For a balancing robot used on hard classroom floors, 4,000 tyres a year. The axle runs 33.5 mm above the floor. From the wheel's middle plane, the rim has a groove on each side from 8.0 to 11.4 mm, 49.2 mm in diameter, between ribs and lips of 52.4 mm; the rim ends at 13 mm. Students change the tyre by hand, without glue, yet it must carry 0.45 N m to the floor in either direction and 7.4 N of weight.

Grip on smooth floors and the stretch needed for fitting both suggest natural rubber, pressed in a mould.

The outside diameter is 67 mm, twice the axle height, and the width of 26 mm matches the rim. Two beads sit in the rim's grooves. They are moulded to 47.2 mm, so the 49.2 mm seat stretches them by 4%. I estimate that this grips with 0.6 N m, above the 0.45 N m asked; it needs a test, since nothing else drives the tyre.

The tyre is hollow, with a 1.9 mm wall under the tread, so it gives a little at floor joints. A loose core forms the hollow. To take it out, the 47.2 mm beads pass over 61.4 mm, a stretch of 30% that rubber bears easily.

The tread is 0.9 mm high: 25 pitches of chevron and shoulder blocks on each half. Four radial mould segments release it.

The model, in CadQuery:

```python
"""Tyre."""

import cadquery as cq

TYRE_D = 67
WHEEL_W = 26
TREAD_PITCHES, TREAD_DEPTH, TREAD_SEAM = 25, 0.9, (0.5, 0.2)
TYRE_WALL, BEAD_STRETCH = 1.9, 1  # the beads are moulded 4% small, and so grip the rim with 0.6 N m
CHEVRON_FROM, CHEVRON_TO, CHEVRON_LONG, CHEVRON_SKEW = 0.7, 6.2, 4, 3
SHOULDER_FROM, SHOULDER_LONG = 8, 5.5
RIM_R = 26.2
BEAD_R = 24.6
BEAD_FROM = 8
BEAD_TO = 11.4


def tyre_hollow():
    """Half of the section of the tyre's hollow and of the rim's room, out to the axis."""
    r, half, bead = TYRE_D / 2 - TREAD_DEPTH - TYRE_WALL, WHEEL_W / 2, BEAD_R - BEAD_STRETCH
    return (
        cq.Workplane("XZ")
        .polyline([(0, half), (0, 0), (r, 0), (r - 0.5, 9)])
        .radiusArc((r - 2.6, half - TYRE_WALL), -2.2)
        .polyline([(RIM_R + 1.2, half - TYRE_WALL), (RIM_R, BEAD_FROM - 0.2), (BEAD_R, BEAD_FROM), (bead, BEAD_FROM + 0.1),
                   (bead, BEAD_TO - 0.1), (BEAD_R, BEAD_TO), (RIM_R, BEAD_TO + 0.2), (RIM_R, half)], includeCurrent=True)
        .close()
    )


r, half = TYRE_D / 2, WHEEL_W / 2
base, (seam_w, seam_h) = r - TREAD_DEPTH, TREAD_SEAM
apex, tail = -CHEVRON_SKEW / 2, CHEVRON_SKEW / 2

tread = (
    cq.Workplane("XZ")
    .polyline([(base - 1.2, 0), (r, 0), (r - 0.2, 7), (r - 0.6, 10.4)])
    .radiusArc((r - 2.9, half - 0.2), -2.7)
    .polyline([(r - 3.7, half - 1.5), (base - 1.2, 9.5)], includeCurrent=True)
    .close()
    .revolve(360, (0, 0, 0), (0, 1, 0))
)
blocks = (
    cq.Workplane("YZ")
    .workplane(offset=RIM_R)
    .polyline([(apex - CHEVRON_LONG / 2, CHEVRON_FROM), (apex + CHEVRON_LONG / 2, CHEVRON_FROM), (tail + CHEVRON_LONG / 2, CHEVRON_TO),
               (tail - CHEVRON_LONG / 2, CHEVRON_TO)])
    .close()
    .moveTo(0, SHOULDER_FROM + half / 2)
    .rect(SHOULDER_LONG, half)
    .extrude(r - RIM_R + 1)
    .intersect(tread)
)
all_blocks = (
    cq.Workplane("XY")
    .polarArray(0, -90, 360, TREAD_PITCHES)
    .eachpoint(lambda loc: blocks.val().moved(loc))
)

tyre = (
    cq.Workplane("XZ")
    .polyline([(RIM_R + 1.6, half), (RIM_R, half - 0.3), (0, half - 0.3), (0, 0), (base + seam_h, 0), (base + seam_h, seam_w / 4),
               (base, seam_w / 2), (base - 0.5, 9.4)])
    .radiusArc((base - 4, half), -3.7)
    .close()
    .revolve(360, (0, 0, 0), (0, 1, 0))
    .cut(tyre_hollow().revolve(360, (0, 0, 0), (0, 1, 0)))
    .union(all_blocks)
    .mirror("XY", union=True)
)

result = tyre
```
